- Drives the rotor gear of a toy quadcopter from a small brushed motor.
- Datum: motor axis, gearbox ceiling z 0; mm.
- Motor shaft: 1.0, knurled, end at z -0.6; the motor's nose is at z -5.1.
- Mating gear: nylon, 27 teeth, module 0.3, 20°, profile shift -0.25, tip diameter 8.52, root 7.05; face z -0.7 to -2.9, floating ±0.15.
- Axes 6.0 apart, up to 0.1 less as moulded.
- A guard wall stands 2.59 from the axis.
- Torque: 0.7 mN m in hover, 1.36 at the current limit. Speed: 26,000 rpm in hover, 32,000 at most.
- Dry running, after one dab of grease at most.
- 400,000 a year.

Axes 6.0 mm apart at module 0.3 make 40 teeth in all, so the pinion has 13. A standard 20° pinion is undercut below 17 teeth. A profile shift of +0.25 avoids that, as 13 teeth need (17 - 13)/17 = 0.24, and it matches the gear's -0.25.

I mould it in acetal, which slides well on nylon with little or no grease. At 1.36 mN m the tooth force is 1.36/1.95 = 0.7 N, or about 4 MPa at the root over 2 mm of face.

The tip diameter is 4.62 mm, which clears the guard wall by 0.28 mm. The teeth are 3 mm long. When the gear floats up, 0.15 mm of its face passes their upper end and 2.05 mm stays in mesh. The shaft is gripped over almost the same length. The bore is 0.98 mm, a light press on the knurl, with a lead-in below. Teeth are thinned by 0.04 mm as this side's share of the backlash.

The model, in build123d:

```python
"""Pinion."""

import math
from functools import cache
from build123d import *

LEAD_IN = 0.3
MODULE = 0.3
PINION_TEETH = 13
SHIFT = 0.25
ADDENDUM = 0.95
DEDENDUM = 1.5
PINION_THINNED = 0.04
PINION_L = 3.0
MOTOR_SHAFT_D = 1.0
PINION_PRESS = 0.02


def turned(*profile):
    """A solid of revolution about Z through the points (radius, z)."""
    with BuildPart() as body:
        with BuildSketch(Plane.XZ):
            Polygon(*profile, align=None)
        revolve()
    return body.part


def seat(d, mouth, floor):
    """A straight hole with a lead-in at its mouth."""
    return turned((0, mouth), (d / 2 + LEAD_IN / 2, mouth), (d / 2, mouth + math.copysign(LEAD_IN, floor - mouth)), (d / 2, floor), (0, floor))


def teeth(count, shift, thinned):
    """Involute spur teeth of 20 degrees, the first one on +X."""
    pressure, pitch = math.radians(20), MODULE * count / 2
    base, tip, root = pitch * math.cos(pressure), pitch + MODULE * (ADDENDUM + shift), pitch - MODULE * (DEDENDUM - shift)
    involute = lambda angle: math.tan(angle) - angle
    half = (MODULE * (math.pi / 2 + 2 * shift * math.tan(pressure)) - thinned) / (2 * pitch)
    flank = lambda r: half + involute(pressure) - involute(math.acos(min(base / r, 1)))
    at = lambda r, angle: (r * math.cos(angle), r * math.sin(angle))
    radii, step = [root, *(base + (tip - base) * k / 3 for k in range(4))], 2 * math.pi / count
    with BuildSketch() as outline:
        with BuildLine():
            for a in (k * step for k in range(count)):
                Spline(*[at(r, a - flank(r)) for r in radii])
                ThreePointArc(at(tip, a - flank(tip)), at(tip, a), at(tip, a + flank(tip)))
                Spline(*[at(r, a + flank(r)) for r in radii[::-1]])
                ThreePointArc(at(root, a + flank(root)), at(root, a + step / 2), at(root, a + step - flank(root)))
        make_face()
    return outline.sketch


@cache
def make_pinion():
    """Its upper face is z = 0 here, and sits at z -0.7 from the gearbox ceiling"""
    with BuildPart() as pinion:
        extrude(teeth(PINION_TEETH, SHIFT, PINION_THINNED), amount=PINION_L, dir=(0, 0, -1))
        add(seat(MOTOR_SHAFT_D - PINION_PRESS, -PINION_L, 0), mode=Mode.SUBTRACT)
    return pinion.part


result = make_pinion()
```
